This part holds a small quadcopter's four drives and carries its foam body. Datum: craft centre, z from the floor.

Vertical rotor shafts at (±64.5,0) and (0,±58.5) each turn in two bushes, 3 mm outside and 1.5 long, with lower faces at z 26.5 and 32. A 7 mm motor, 20 long, stands 7.54 mm inboard of each, front face up at z 34.25. Its pinion, 4.4 mm across and at z 35.25 to 38.25, drives an 11.8 mm gear on the rotor shaft. Each rotor lifts up to 0.29 N.

Two leads run from each motor's foot to a 36×25 mm board at z 32.2 to 33, with holes at (15,-10), (-15,10), (15,8) and (-15,-10). Its power switch has a 2.4 mm knob, which rises at (0,0) to z 43.

The body seats at z 38.5 in a 53×36 mm recess; its side ports are 8.5 mm wide. A pocket in the seat at (8.5,0), 5.1 mm square and 2.3 deep, takes a key. A strip above is screwed down at (±16,0), and a tub below, from z 28, at (±17,±15.4). We need 100,000 a year.

Bushes and motors must keep their centres to hundredths of a millimetre, so one PP injection moulding holds them all. Most walls are 0.75 mm to save mass.

A 52 × 35 mm box covers the board, with posts for every screw and two pegs for the board's other holes. Four arms run out from it. They are 7 mm wide at the foot, to pass the 8.5 mm ports, and open below, so the core draws and the leads lie inside. Rotor lift bends an arm by only 0.29 × 41 = 12 N·mm at the box.

Each motor is pushed up into a barrel with a 6.91 mm bore, which grips the can's front. Slots let the barrel spring, and three barbs close behind the motor's foot. The leads leave by a notch there and rise between two ribs.

The bush seats are 2.91 mm, a press fit. The upper one is sunk below the gear deck, which leaves room for a long gear hub.

The model, in CadQuery:

```python
"""Frame."""

import math
import cadquery as cq

ROTOR_X, ROTOR_Y = 64.5, 58.5
STATIONS = {"nose": (ROTOR_X, 0, 0), "left": (0, ROTOR_Y, 90), "tail": (-ROTOR_X, 0, 180), "right": (0, -ROTOR_Y, 270)}  # x, y, heading of the arm
CLOCKWISE = ("nose", "tail")
SLOPE = math.tan(math.radians(1))  # draft of the plastic pieces
DEEP_SLOPE = math.tan(math.radians(0.6))  # draft of their ribs, posts and bores
ROOF_Z = 38.5
PILOT_D = 1.1
BOSS_D = 3.1
SHORT_SCREW = 4
MODULE = 0.3
PINION_Z = 12
GEAR_Z = 38
MESH_PLAY = 0.04
CENTRES = MODULE * (PINION_Z + GEAR_Z) / 2 + MESH_PLAY
MOTOR_D = 7
MOTOR_L = 20
BUSH = (1.5, 3, 1.5)
PRESS = 0.09
GEAR_HUB_D = 2.9
MARK = (1.2, 0.3)
MARK_PITCH = 2
WALL = 0.75
FRAME_Z, ARM_Z, ARM_W = 28, (30.5, 37.5), (7, 3.2)  # lower edge; an arm's heights, and its widths there
BOX = (52, 35, 6)
WINDOWS = [((8.6, 11.4, 2), (8.6, 9.9)), ((6.6, 9, 2), (20.8, 8.8))]  # size and place in a quarter of the roof
CROSS_AT, CROSS_T, CROSS_Z = 3.3, 0.86, 35.2  # ribs that carry each arm's sides across the roof
DECK_Z, SHOULDER_Z, RIM_Z = 35, 36, 38.2
POD_R, RIM_R = (7.6, 5.1), (7.1, 4.5)  # round the rotor and round the motor
MOTOR_Z, PINION_HOLE = DECK_Z - WALL, 5.4  # the pinion comes up through the deck
BARREL_D, BARREL_Z, TUBE_D = 9.4, 9.5, 4.8
BUSH_Z = (26.5, 32)  # the upper bush is sunk, so that the gear has a long hub
BARREL_SLIT_Z, MOTOR_BARB = 26.5, 0.23
SLOT_Y, SLOT_W, SLOT_Z = 1.9, 1.2, (14.5, 23)
CHANNEL_X, CHANNEL_W, CHANNEL_Z = -14.3, (4, 2.2), 14
LUG, LUG_Z = (7, 17.4, 2), 34
EYE_X, EYE_D, EYE_Z = 9.3, (3.6, 1.3), 33
COMB_X, COMB_GAP, COMB_BOSS = -20, 1.4, (4, 8, 1.2)
KEY_X, KEY = 8.5, (4.5, 4.5, 2.2)  # on the roof: the body goes on one way only
BUSH_TOP = BUSH_Z[1] + BUSH[2]
BOARD, BOARD_T, BOARD_Z = (36, 25, 2), 0.8, 32.2
BOARD_SCREWS, BOARD_PEGS, PEG_D = [(15, -10), (-15, 10)], [(15, 8), (-15, -10)], 1.4  # one peg stands out of line: the board seats one way only
BOARD_TOP = BOARD_Z + BOARD_T
SWITCH_KNOB = (2.4, 7)
BAY_SCREWS = [(x, y) for x in (17, -17) for y in (15.4, -15.4)]
STRIP_SCREW_X = 16


def rounded_outline(points, r):
    """A closed outline through coplanar points, with a radius at each corner."""
    points, ends = [cq.Vector(*p) for p in points], []
    for before, p, after in zip(points[-1:] + points, points, points[1:] + points[:1]):
        a, b = (before - p).normalized(), (after - p).normalized()
        reach = r / math.tan(a.getAngle(b) / 2)
        ends.append((p + a * reach, a * -1, p + b * reach))
    edges = []
    for (start, way, end), following in zip(ends, ends[1:] + ends[:1]):
        if r:
            edges.append(cq.Edge.makeTangentArc(start, way, end))
        edges.append(cq.Edge.makeLine(end, following[0]))
    return cq.Wire.assembleEdges(edges)


def turned(profile, at=(0, 0, 0)):
    """A solid of revolution about z from (radius, z) points."""
    return cq.Workplane("XZ").polyline(profile).close().revolve(360, (0, 0, 0), (0, 1, 0)).translate(at)


def taper(d, z0, z1, at=(0, 0), slope=SLOPE):
    """A drafted round that is d across at z0 and narrows toward z1."""
    return turned([(0, z0), (d / 2, z0), (d / 2 - slope * abs(z1 - z0), z1), (0, z1)], (*at, 0))


def block(length, width, r, z0, z1, at=(0, 0), slope=SLOPE):
    """A drafted block with round corners that has its size at z0 and narrows toward z1."""
    def outline(z, less):
        x, y = length / 2 - less, width / 2 - less
        corners = [(at[0] + i * x, at[1] + j * y, z) for i, j in ((1, 1), (-1, 1), (-1, -1), (1, -1))]
        return rounded_outline(corners, max(r - less, 0.1) if r else 0)
    return cq.Workplane(obj=cq.Solid.makeLoft([outline(z0, 0), outline(z1, slope * abs(z1 - z0))], True))


def quarters(x, y):
    return [(i * x, j * y) for i in (1, -1) for j in (1, -1)]


AT = {name: cq.Location((x, y, 0), (0, 0, heading)) for name, (x, y, heading) in STATIONS.items()}  # a drive's own axes: the motor lies toward -x


def pear(radii, z0, z1, less=0.0, slope=SLOPE):
    """A pod's outline round rotor and motor, narrowing from z0 toward z1."""
    def outline(z, inset):
        big, small = radii[0] - inset, radii[1] - inset
        sin = (big - small) / CENTRES
        cos = math.sqrt(1 - sin * sin)
        a, b = (-big * sin, big * cos), (-CENTRES - small * sin, small * cos)
        return (
            cq.Workplane("XY", origin=(0, 0, z))
            .moveTo(*a)
            .lineTo(*b)
            .threePointArc((-CENTRES - small, 0), (b[0], -b[1]))
            .lineTo(a[0], -a[1])
            .threePointArc((big, 0), a)
            .wire()
            .val()
        )
    return cq.Workplane(obj=cq.Solid.makeLoft([outline(z0, less), outline(z1, less + slope * abs(z1 - z0))], True))


def arm(x0, x1, less=0.0):
    """An arm's ridged section from x0 to x1; with `less`, the channel inside it, open below."""
    (low, high), (foot, ridge) = ARM_Z, (w / 2 - less * 1.04 for w in ARM_W)
    ridge += (foot - ridge) * less / (high - low)
    skirt = [(foot + 0.1, FRAME_Z - 1)] if less else []
    half = [*skirt, (foot, low), (ridge, high - less)]
    return (
        cq.Workplane("YZ", origin=(x0, 0, 0))
        .polyline(half + [(-y, z) for y, z in reversed(half)])
        .close()
        .extrude(x1 - x0)
        .edges("|X and >Z")
        .fillet(1.2 - less)
    )


def arm_root(name):
    """Where a station's arm meets the box, in the drive's own axes."""
    x, y, _ = STATIONS[name]
    return BOX[0] / 2 - abs(x) if x else BOX[1] / 2 - abs(y)


def barrel_slots():
    """The two slots that let a motor's barrel spring."""
    return (
        cq.Workplane("YZ", origin=(-CENTRES, 0, 0))
        .pushPoints([(y, sum(SLOT_Z) / 2) for y in (SLOT_Y, -SLOT_Y)])
        .slot2D(SLOT_Z[1] - SLOT_Z[0], SLOT_W, 90)
        .extrude(BARREL_D / 2 + 0.5)
    )


def motor_seat():
    """The bore for a 7 mm motor: a lead-in, a drafted length that grips the can's front, and three ribs whose barbs close behind its foot."""
    r, grip, foot = (MOTOR_D - PRESS) / 2, MOTOR_Z - 1.5, MOTOR_Z - MOTOR_L
    mouth = r + DEEP_SLOPE * (grip - BARREL_Z - 0.4)
    bore = turned([(0, BARREL_Z - 1), (mouth + 0.15, BARREL_Z - 1), (mouth + 0.15, BARREL_Z), (mouth, BARREL_Z + 0.4), (r - DEEP_SLOPE * (MOTOR_Z - grip), MOTOR_Z), (0, MOTOR_Z)])
    crest = [(foot - 1.8, 0.35), (foot - 0.35, -MOTOR_BARB), (foot - 0.05, -MOTOR_BARB), (foot + 0.25, 0.06), (foot + 6.5, 0), (grip - 7, 0), (grip, 0.15)]  # height, and how far it stands back from r
    circles = [cq.Wire.makeCircle(0.4, cq.Vector(r + 0.4 + back, 0, z), cq.Vector(0, 0, 1)) for z, back in crest]
    rib = cq.Workplane(obj=cq.Solid.makeLoft(circles, True))
    for turn in (0, 120, 240):
        bore = bore.cut(rib.rotate((0, 0, 0), (0, 0, 1), turn))
    return bore.translate((-CENTRES, 0, 0))


def lugs(less=0.0):
    """The arched hoods on a pod's sides; with `less`, the room inside them, open below."""
    length, width, r = LUG
    return (
        block(length - 2 * less, width + 1, 0, FRAME_Z, LUG_Z - less)
        .edges("|Y and >Z")
        .fillet(r - less)
        .intersect(taper(width - 2 * less, FRAME_Z, LUG_Z))
    )


def pip(z, x, y):
    """A mark of a rotor's hand, on a face that looks down."""
    return taper(MARK[0], z + 0.2, z - MARK[1], (x, y), 0.3)


def pod(name):
    """One arm with its gear cup, bearing tube and motor barrel."""
    root, motor = arm_root(name), (-CENTRES, 0)
    part = (
        pear(POD_R, FRAME_Z, SHOULDER_Z)
        .union(pear(RIM_R, SHOULDER_Z, RIM_Z))
        .union(lugs())
        .union(arm(root - WALL / 2, -CENTRES - 2))
        .union(block(*COMB_BOSS[:2], COMB_BOSS[0] / 2 - 0.1, ARM_Z[0], ARM_Z[0] + COMB_BOSS[2], (COMB_X, 0)))
    )
    if name == "nose":
        part = (
            part.union(taper(EYE_D[0], FRAME_Z, EYE_Z, (EYE_X, 0)))
            .union(block(2, 2, 0, FRAME_Z, EYE_Z - 0.3, (POD_R[0], 0)))
            .cut(taper(EYE_D[1], EYE_Z, FRAME_Z, (EYE_X, 0), DEEP_SLOPE))
        )
    part = (
        part.cut(pear(RIM_R, RIM_Z, DECK_Z, WALL))
        .cut(taper(2 * (POD_R[0] - WALL), FRAME_Z, MOTOR_Z))
        .cut(lugs(WALL))
    )
    for y in (0,) if name in CLOCKWISE else (MARK_PITCH / 2, -MARK_PITCH / 2):
        part = part.union(pip(MOTOR_Z, POD_R[0] - 3, y))
    channel = arm(root - WALL, CHANNEL_X + 1, WALL).intersect(block(2 * (CHANNEL_X - root), 20, 0, FRAME_Z - 1, ARM_Z[1], (root, 0)))
    comb = block(WALL, ARM_W[0], 0, ARM_Z[1], ARM_Z[0], (COMB_X, 0), 0.009).intersect(arm(root, 0, WALL / 2))  # a comb for the leads
    part = (
        part.cut(channel)
        .union(comb)
        .cut(block(2, COMB_GAP, 0, FRAME_Z, ARM_Z[1] - 2, (COMB_X, 0)))
        .union(taper(BARREL_D + 0.4, MOTOR_Z, BARREL_Z, motor))
        .union(taper(TUBE_D + 0.1, MOTOR_Z, BUSH_Z[0]))
        .union(block(2, 2, 0, MOTOR_Z, BUSH_Z[0] + 0.3, (-TUBE_D / 2, 0)))
    )
    # the leads leave by a notch in the barrel's foot and rise between two ribs, along a slit that lets the barrel open
    back = -CENTRES - BARREL_D / 2
    part = (
        part.union(block(4, CHANNEL_W[0] + 0.2, 0, ARM_Z[0] + 0.5, CHANNEL_Z, (CHANNEL_X + 2, 0), DEEP_SLOPE))
        .cut(block(4, CHANNEL_W[1], 0, BARREL_Z - 1, ARM_Z[1] - 2, (back - 2.2, 0), DEEP_SLOPE))
        .cut(block(4, CHANNEL_W[1] + 0.4, 0, BARREL_Z - 1, CHANNEL_Z - 0.5, (back, 0)))
        .cut(block(4, CHANNEL_W[1], 0, BARREL_Z - 1, BARREL_SLIT_Z, (back, 0), DEEP_SLOPE))
        .cut(motor_seat())
        .cut(barrel_slots())
        .cut(taper(PINION_HOLE, DECK_Z + 0.1, MOTOR_Z - 0.1, motor))
    )
    r, well, (lower, upper) = (BUSH[1] - PRESS) / 2, GEAR_HUB_D / 2 + 0.25, BUSH_Z
    return part.cut(turned([(0, lower), (r + 0.2, lower), (r, lower + 0.3), (r, lower + BUSH[2]), (r - 0.35, lower + BUSH[2]), (r - 0.4, upper),
                            (r, upper), (r, BUSH_TOP - 0.2), (well, BUSH_TOP + 0.2), (well + 0.03, DECK_Z), (0, DECK_Z)]))


def cross_ribs(span, clear):
    """Two ribs from wall to wall along x, which pass over the board and drop to the arms' lower edge beside it."""
    half = [(clear / 2 + 0.6, CROSS_Z), (span / 2 - WALL - 1, ARM_Z[0]), (span / 2, ARM_Z[0]), (span / 2, ROOF_Z)]
    profile = (
        cq.Workplane("XZ")
        .polyline(half + [(-x, z) for x, z in reversed(half)])
        .close()
        .extrude(2 * CROSS_AT, both=True)
    )
    left, right = (
        profile.intersect(block(span - WALL - 0.2, CROSS_T, 0, ROOF_Z - WALL, FRAME_Z, (0, y), 0.009))
        for y in (CROSS_AT, -CROSS_AT)
    )
    return left.union(right)


under = ROOF_Z - WALL
frame = block(*BOX, FRAME_Z, ROOF_Z).cut(block(BOX[0] - 2 * WALL, BOX[1] - 2 * WALL, BOX[2] - WALL, FRAME_Z, under))
for name, at in AT.items():
    frame = frame.cut(arm(arm_root(name) - 2, arm_root(name) + 1, WALL).val().moved(at))
    frame = frame.union(pod(name).val().moved(at))
frame = frame.union(cross_ribs(BOX[0], BOARD[0])).union(cross_ribs(BOX[1], BOARD[1]).rotate((0, 0, 0), (0, 0, 1), 90))
for size, place in WINDOWS:
    for at in quarters(*place):
        frame = frame.cut(block(*size, ROOF_Z + 0.1, under - 0.1, at))
frame = (
    frame.cut(taper(SWITCH_KNOB[0] + 0.8, ROOF_Z + 0.1, under - 0.1))
    .union(block(*KEY[:2], 1, ROOF_Z, ROOF_Z + KEY[2], (KEY_X, 0), 0.1))
    .cut(block(KEY[0] - 2 * WALL, KEY[1] - 2 * WALL, 0.5, under, under + KEY[2], (KEY_X, 0), 0.1))
)

# posts for the strip, the board and the bay
strip_posts = [(STRIP_SCREW_X, 0), (-STRIP_SCREW_X, 0)]
for places, foot, d in ((strip_posts, BOARD_TOP + 1.2, BOSS_D), (BOARD_SCREWS, BOARD_TOP, BOSS_D), (BOARD_PEGS, BOARD_TOP, BOSS_D - 0.7), (BAY_SCREWS, FRAME_Z, BOSS_D + 0.3)):
    for at in places:
        frame = frame.union(taper(d, under, foot, at))
for at in BOARD_PEGS:
    frame = frame.union(taper(PEG_D, BOARD_TOP, BOARD_Z - 0.4, at, 0.05))
for at in strip_posts + BOARD_SCREWS:
    frame = frame.cut(taper(PILOT_D + 0.08, BOARD_TOP, ROOF_Z + 1, at, 0.012))
for at in BAY_SCREWS:
    frame = frame.cut(taper(PILOT_D + 0.05, FRAME_Z, FRAME_Z + SHORT_SCREW, at, 0.012))
    frame = frame.cut(taper(1.6, ROOF_Z, FRAME_Z + SHORT_SCREW + WALL, at))

result = frame
```
